Two 45 x 58 x 7 mm ball bearings carry a rover's wheel hub, pressed against shoulders that leave 30 mm between their facing sides. A spacer has to join their inner rings, which are 49 mm across outside, so that sideways loads of about 115 N pass from one to the other. Next to each bearing the hub narrows to 54 mm for 3 mm; further in it is wide open. The 45 mm axle, with a 1 mm chamfer at its end, is pushed through last, when nobody can see or reach the spacer any more. Eight are needed a year.

A plain sleeve would do the running job, but it would drop to the bottom of the hub before the axle arrives and block it. So I give it a collar near each end, 53.4 mm across. The collars sit in the hub's 54 mm necks and hold the sleeve within 0.3 mm of centre. The axle's chamfer and a 0.4 mm chamfer in the sleeve's bore cover that error.

The length is 30 mm, equal to the gap between the bearings, so the inner rings are supported without being forced apart. That holds only if the two really match: the gap adds up from the hub's drum and two flanges, and a spacer 0.1 mm too long can use up the bearings' play and load their balls for good. So part the spacer off 0.5 mm too long, as facing can only shorten it. Once the hub is bolted together, before the bearings go in, measure over the two shoulder faces that they will bear on, and face the spacer's spare end to that length within 0.02 mm. The ends are 48.4 mm outside, which keeps them on the inner rings. The collars stand back 0.6 mm, so they can't rub on the outer rings, which turn with the wheel.

The bore is 45.2 mm for an easy slide. With a 1.6 mm wall, 115 N over 235 mm² is below 1 MPa, so 6061 is ample. It is turned from tube and parted off, which leaves little to bore away.

The part in CadQuery (millimetres):

```python
"""Bearing spacer. Joins the wheel bearings' inner rings; its collars centre it in the hub until the axle is in"""

import cadquery as cq

WHEEL_SHOULDER = 15
CHAMFER = 0.4

# (radius, z)
SPACER_HALF = [
    (22.6, WHEEL_SHOULDER - CHAMFER),
    (22.6 + CHAMFER, WHEEL_SHOULDER),
    (24.2, WHEEL_SHOULDER),
    (24.2, WHEEL_SHOULDER - 0.6),
    (26.7, WHEEL_SHOULDER - 0.6),
    (26.7, WHEEL_SHOULDER - 2.5),
    (24.2, WHEEL_SHOULDER - 2.5),
]
BEARING_SPACER = [(r, -z) for r, z in SPACER_HALF] + SPACER_HALF[::-1]

result = (
    cq.Workplane("XZ")
    .polyline(BEARING_SPACER)
    .close()
    .revolve(360, (0, 0, 0), (0, 1, 0))
)
```
